- Carries a thumb's push through the neck of a compass case to the spring that holds the lid latched, and keeps that spring at its height.
- Datum: the inner end of the guide bore, which is 1.6 mm in diameter and 8.1 mm long.
- Outward: a button with a blind hole 1.45 mm in diameter and 1.4 mm deep, whose mouth is 9.1 mm from the datum at rest.
- Inward: the spring, 0.7 mm thick, with its near face about 0.6 mm from the datum on the bore's axis. The face leans 8° along the slot, so 1.1 mm to one side it is only 0.46 mm away. Its slot, 2 mm long and 1 mm high, must stay on the pin.
- A fixed wall stands 2.8 mm inward.
- Stroke 1.0 mm inward; the spring returns it with up to 5.3 N, and it must not leave the bore outward.
- Non-magnetic; 20,000 a year.

A small stepped pin in these numbers is a cold-heading job, so it is made from brass wire. The shank is 1.5 mm, which leaves 0.05 mm a side in the bore and 0.05 mm of interference in the button's hole, or up to 0.1 mm over the knurl at its outer end. At 10.5 mm long it reaches the bottom of that hole.

The head, 2.2 mm across and 0.45 mm thick, pushes the spring and stops against the end of the bore on the way back. It is under twice the wire's size, which heads easily.

Beyond it a 0.9 mm nose runs on for 1.25 mm through the spring's slot. At full stroke the tip is 1.7 + 1.0 = 2.7 mm inward, 0.1 mm short of the wall. Both ends have 0.1 mm chamfers to lead them in.

CAD program (CadQuery, mm):

```python
"""Push pin. Goes in from inside the case. Its head bears on the catch spring, its nose carries it, and its outer end takes the button. That end is knurled, to at most 1.55 mm across so that it passes the bore; the knurl is not drawn."""

import cadquery as cq

PENDANT_L = 7.9
STEM_L = 1.5
BUTTON_IN = 0.3
BUTTON_HOLE = (1.45, 1.4)
PUSH_D = 1.5
PUSH_HEAD = (2.2, 0.45)
PUSH_NOSE = (0.9, 1.25)
PUSH_CHAMFER = 0.1
PUSH_L = STEM_L + PENDANT_L - BUTTON_IN + BUTTON_HOLE[1]

pin = (
    cq.Workplane("XY")
    .circle(PUSH_D / 2)
    .extrude(PUSH_L)
    .faces("<Z")
    .workplane()
    .circle(PUSH_HEAD[0] / 2)
    .extrude(PUSH_HEAD[1])
    .faces("<Z")
    .workplane()
    .circle(PUSH_NOSE[0] / 2)
    .extrude(PUSH_NOSE[1])
    .faces("<Z or >Z")
    .edges()
    .chamfer(PUSH_CHAMFER)
)

result = pin
```
